Eight places in a toy car need a small connector between a round hole and a cross-shaped one, in line. It holds teeth, side arms and wings, which children turn by hand and which should then stay put.

From the joint plane between the two pieces:
- Round side: a 4.9 mm hole between ledges at 0.9 and 7.1 mm, narrowed by its draft to 4.84 mm inside and opening to 6.2 mm beyond both. The other piece's room ends at 8 mm.
- Cross side: a hole from 0.1 to 7.9 mm, 5.0 mm across with 1.9 mm arms. Ribs inside it narrow it to 4.71 mm and may be crushed.
- The cross side must not slip round. The round side should turn, stiffly.
- Fitted and pulled out by hand, many times.
- Volume: 80,000 a year.

Repeated snapping asks for a springy, slippery plastic, so this is acetal. The mould parts along the pin's axis, and one side core forms the bore.

The round end is a hollow 4.76 mm shank, split by a 1.6 mm slot into two arms. Their lips, 5.5 mm across, catch behind the far ledge. Each arm bends 0.33 mm over about 5.65 mm on the way in. Its round outer face lies 0.83 mm from the middle of its section: 3 x 0.83 x 0.33/5.65² = 2.6% strain, which acetal takes repeatedly. Four ribs, 4.92 mm across, rub in the 4.9 mm hole and hold the pose.

The cross end is 4.8 mm across with 1.8 mm arms. It slides into the hole freely but squeezes its ribs by 0.045 mm at each tip. It is 7.9 mm long, with a 0.5 mm lead-in. Between the ends, a 6 mm collar sits in the round hole's wider mouth and stops the pin from going through.

CAD program (FreeCAD, mm):

```python
"""Axle pin."""

import math
import FreeCAD as App
import Part
from FreeCAD import Vector

PITCH = 8
BORE_DRAFT = 0.6
BORE_SLOPE = math.tan(math.radians(BORE_DRAFT))
PIN, PIN_BORE, PIN_SLOT, PIN_SLOT_LONG = 4.76, 2.7, 1.6, 6.2  # the slotted arms strain 2.6%: 18 N in, 26 N out
COLLAR, COLLAR_H = 6, 0.85
LIP, LIP_BACK, LIP_RAMP, LIP_LAND, PIN_TIP, PIN_END_GAP = 5.5, 0.95, 0.3, 0.1, 4.7, 0.1
RIB, RIB_W = 4.92, 0.8  # friction ribs, tight in the pin hole
AXLE, AXLE_ARM, CROSS_R = 4.8, 1.8, 0.4  # the cross end


def turned(profile, seam=0):
    """A solid of revolution about z from its (radius, height) corners, with its seam at the given angle."""
    points = [Vector(r, 0, z) for r, z in profile]
    face = Part.Face(Part.makePolygon(points + points[:1]))
    body = face.revolve(Vector(0, 0, 0), Vector(0, 0, 1), 360)
    return body.rotated(Vector(0, 0, 0), Vector(0, 0, 1), seam)


def cross_section(across, arm, long):
    """A cross-shaped bar along +z with rounded inner corners."""
    wide = across + 1
    cross = Part.makeBox(wide, arm, long, Vector(-wide / 2, -arm / 2, 0))
    cross = cross.fuse(Part.makeBox(arm, wide, long, Vector(-arm / 2, -wide / 2, 0))).removeSplitter()
    corners = [e for e in cross.Edges
               if len(e.Vertexes) == 2 and abs(e.BoundBox.ZLength - long) < 0.01
               and abs(e.CenterOfMass.x) < arm and abs(e.CenterOfMass.y) < arm]
    return cross.makeFillet(CROSS_R, corners)


def pin_bore(long):
    """The drafted bore of a pin, from the top of its collar along +z."""
    return Part.makeCone(PIN_BORE / 2 + COLLAR_H * BORE_SLOPE, PIN_BORE / 2 + long * BORE_SLOPE,
                         long - COLLAR_H, Vector(0, 0, COLLAR_H))


def pin_leg(modules=1):
    """One end of a pin along +z: the collar, a ribbed hollow shank and two spring arms whose lips snap behind the hole."""
    tip, foot = modules * PITCH - PIN_END_GAP, modules * PITCH - LIP_BACK
    crest, barb = foot + LIP_RAMP, (LIP - PIN) / 2
    leg = turned([(0, 0), (COLLAR / 2, 0), (COLLAR / 2, COLLAR_H), (PIN / 2, COLLAR_H), (PIN / 2, crest), (0, crest)], 45)

    # closed up, the lips are as round as the shank; the ramp behind them lets go
    lip = turned([(0, foot - LIP_RAMP), (PIN / 2 - 2 * barb, foot - LIP_RAMP), (PIN / 2, crest), (PIN / 2, crest + LIP_LAND),
                  (PIN_TIP / 2 - barb, tip), (0, tip)], 90)
    lips = [lip.translated(Vector(x, 0, 0)) for x in (barb, -barb)]

    rib = Part.makeCylinder(RIB_W / 2, crest - COLLAR_H, Vector(-(RIB - RIB_W) / 2, 0, COLLAR_H))
    ribs = [rib.rotated(Vector(0, 0, 0), Vector(0, 0, 1), angle) for angle in (45, 135, 225, 315)]

    leg = leg.multiFuse(lips + ribs).removeSplitter()
    leg = leg.cut(pin_bore(tip))

    half, top = PIN_SLOT / 2, tip + PIN_SLOT_LONG
    bottom = tip - PIN_SLOT_LONG
    a, b = Vector(-half, -COLLAR, bottom + half), Vector(half, -COLLAR, bottom + half)
    c, d = Vector(half, -COLLAR, top), Vector(-half, -COLLAR, top)
    slot = Part.Wire([
        Part.Arc(a, Vector(0, -COLLAR, bottom), b).toShape(),
        Part.LineSegment(b, c).toShape(),
        Part.LineSegment(c, d).toShape(),
        Part.LineSegment(d, a).toShape(),
    ])
    return leg.cut(Part.Face(slot).extrude(Vector(0, 2 * COLLAR, 0))).removeSplitter()


def axle_end(long):
    """A cross axle from z = 0, with a lead-in at its tip."""
    envelope = turned([(0, 0), (AXLE / 2, 0), (AXLE / 2, long - 0.5), (AXLE / 2 - 0.5, long), (0, long)], 45)
    return cross_section(AXLE, AXLE_ARM, long).common(envelope)


axle = axle_end(PITCH - PIN_END_GAP).rotated(Vector(0, 0, 0), Vector(1, 0, 0), 180)
pin = pin_leg().fuse(axle).removeSplitter()

result = pin
Part.show(result)
```
